An artist sets the stroke of a vibrating machine with this screw, by finger and thumb. It is also one half of the electrical contact. Datum is the screw's tip at its normal setting, resting on a spring.

It runs in an M4 × 0.7 cross thread through an 8 mm post, which covers it from 3.2 to 11.2 mm above the tip. A nylon-tipped set screw locks it from the side. It must be able to go four turns further in, and unscrew completely upward. Above the post there is open space.

The contact opens and closes about 100 times a second and passes up to 3 A; the spring pushes with up to 5 N. Wear at the tip is expected, so the screw will be replaced now and then. 400 a year for new machines.

The screw carries the current and is the piece that wears, so it is copper: a good conductor and cheap to turn again as a spare. It is turned and threaded from rod, 29.5 mm long.

The tip is a blunt cone, 1 mm across at the end and 1.5 mm long. That keeps the contact in one place, and 5 N on 0.8 mm² is only about 6 MPa.

The M4 thread runs to 20.5 mm above the tip, 9.3 mm above the post at the normal setting. Four turns inward use 2.8 mm of that. A plain 1.5 mm neck follows, so that the threading tool can run out before the head.

The head is a knob 6 mm across and 7.5 mm long, with a rounded waist of 4.3 mm for finger and thumb. Its rims have 0.3 mm chamfers.

CAD program (CadQuery, mm):

```python
"""Contact screw."""

import math

import cadquery as cq

M4 = 4
EDGE = 0.3
KNOB_D = 6
KNOB_L = 7.5
WAIST_D = 4.3
WAIST_R = 1
CONTACT_L, POINT_D, POINT_L = 29.5, 1, 1.5

knob_z = CONTACT_L - KNOB_L
waist_z = CONTACT_L - KNOB_L / 2
# half the width of the waist groove at the knob's surface
waist_h = math.sqrt(WAIST_R**2 - (WAIST_D / 2 + WAIST_R - KNOB_D / 2) ** 2)

result = (
    cq.Workplane("XZ")
    .moveTo(0, 0)
    .lineTo(POINT_D / 2, 0)
    .lineTo(M4 / 2, POINT_L)
    .lineTo(M4 / 2, knob_z)
    .lineTo(KNOB_D / 2 - EDGE, knob_z)
    .lineTo(KNOB_D / 2, knob_z + EDGE)
    .lineTo(KNOB_D / 2, waist_z - waist_h)
    .threePointArc((WAIST_D / 2, waist_z), (KNOB_D / 2, waist_z + waist_h))
    .lineTo(KNOB_D / 2, CONTACT_L - EDGE)
    .lineTo(KNOB_D / 2 - EDGE, CONTACT_L)
    .lineTo(0, CONTACT_L)
    .close()
    .revolve(360, (0, 0), (0, 1))
)
```
